We need a pivot pin that joins a push rod to the lift crank of a pallet truck. The crank has two 12 mm plates, 40 mm apart, with 20 mm reamed bores. Between them sits the rod end's steel ball, 35 mm wide, bored 20.02 mm.

The rod pushes with 35 kN at full load and 46 kN when the pump reaches its relief pressure, and it swings about 33° at each lift. The pin may not turn in the plates, or it would wear their bores; one plate has a 3 mm hole for a spring pin, 13 mm from the axis. It must come out again for service. A 1.5 mm shim goes under whatever holds its far end. It is not greased. Yearly need: 160.

At 46 kN each plate takes 23 kN, and the pin bends between plate and ball: 23 kN × 17.25 mm = 397 N m, or 508 MPa at 19.96 mm diameter. S355 would yield, so it is 42CrMo4, turned, hardened and ground. Hard chrome protects the dry running surface from wear and rust.

A 32 mm head, 4 mm thick, stops the pin at one side. A 3.4 mm hole through it, 13 mm off the axis, lets the spring pin through into the plate, so the pin cannot turn. At the far end is a circlip groove that starts 66 mm from the head: 64 mm across the plates, 1.5 mm of shim and 0.5 mm of play. The tip is chamfered by 1 mm to find its way through three bores.

The part in CadQuery (millimetres):

```python
"""Rod pin."""

import cadquery as cq

CLEAR = {3: 3.4, 4: 4.5, 5: 5.5, 6: 6.6, 8: 9, 10: 11, 12: 13.5}  # clearance holes
PLATE_T = 12
PIN_D, PIN_PLAY, PIN_HEAD_D, PIN_HEAD_H = 20, 0.04, 32, 4
LOCK_D = 3
LOCK_R = 13
GROOVE_W = 1.3
CLIP_LAND = 1.7
END_PLAY = 0.5
THIN_SHIM_T = 1.5
CRANK_IN = 20


def clip_end(d, at):
    """The profile of a shaft's lower end, from the axis up to a circlip groove that ends at this height."""
    groove, end = d / 2 - 0.5, at - GROOVE_W - CLIP_LAND
    return [(0, end), (d / 2 - 1, end), (d / 2, end + 1), (d / 2, at - GROOVE_W), (groove, at - GROOVE_W), (groove, at), (d / 2, at)]


CRANK_GRIP = 2 * (CRANK_IN + PLATE_T)
grip = CRANK_GRIP

d = PIN_D - PIN_PLAY
result = (
    cq.Workplane("XZ")
    .polyline([
        *clip_end(d, -grip - THIN_SHIM_T - END_PLAY),
        (d / 2, 0),
        (PIN_HEAD_D / 2, 0),
        (PIN_HEAD_D / 2, PIN_HEAD_H - 0.5),
        (PIN_HEAD_D / 2 - 0.5, PIN_HEAD_H),
        (0, PIN_HEAD_H),
    ])
    .close()
    .revolve(360, (0, 0, 0), (0, 1, 0))
    .faces(">Z")
    .workplane(origin=(0, 0, PIN_HEAD_H))
    .pushPoints([(LOCK_R, 0)])
    .hole(CLEAR[LOCK_D], PIN_HEAD_H)
)
```
